- The part gives a fixed guide roller a track along the outside of a moving mast rail.
- Moving rail: channel with 22 mm flanges. Heights are from the ground with the mast down; the rail's top is at 2,215.
- Roller: 145.6 mm diameter, axis at 2,130. It bears over 38 mm of width, from 3.5 to 41.5 mm outside the rail's back, in line with the rear flange's inner face.
- Travel: the rail rises 1,500 mm past the roller.
- Room: 46 mm outward to the fixed rail's web, and 25 mm from the track face to its flange.
- Another roller on the moving rail reaches up to 268 mm and needs this space free.
- Roller force: 45 kN.
- Quantity: 240 a year.

The roller needs a straight, thick ledge in line with the rail's rear flange. Flat bar isn't stocked in 22 x 42 mm, so a strip is cut from 22 mm plate of S355, both long edges at once to keep it straight, then bevelled and welded on.

The section is 22 x 42 mm. It continues the flange's thickness, covers the roller's bearing width, and leaves 3 mm to the fixed flange and 4 mm to the web.

The roller touches the rail between heights 630 and 2,130. The lip runs from 310 to 2,215, which covers this and clears the lower roller by 42 mm.

The force acts about 22.5 mm from the weld. Spread over some 90 mm of length, it bends the root with 45 kN x 22.5 mm / (90 x 22² / 6) = 140 MPa. The joint must therefore be welded right through: bevels of 4 and 14 mm leave a 4 mm land. The small bevel is on the roller's side, where little weld has to be dressed flush.

The model, in OpenSCAD:

```openscad
// Rail lip. The top roller's track. Its edge is bevelled for a weld right through, which is dressed flush on the roller's side.
// Built round its own middle, which lies 1,262.5 above the ground; -x is the roller's side, and -y the edge on the rail's back.

$fn = 96;

RAIL_WALL = 22;
INNER_Z = [125, 2215];
LIP_WIDE = 42;
LIP_FROM = 310;
LIP_BEVELS = [4, 14];

x = RAIL_WALL / 2;
y = LIP_WIDE / 2;
front = LIP_BEVELS[0];
back = LIP_BEVELS[1];

module lip() {
    linear_extrude(height = INNER_Z[1] - LIP_FROM, center = true)
        polygon([
            [front - x, -y],
            [x - back, -y],
            [x, back - y],
            [x, y],
            [-x, y],
            [-x, front - y]
        ]);
}

lip();
```
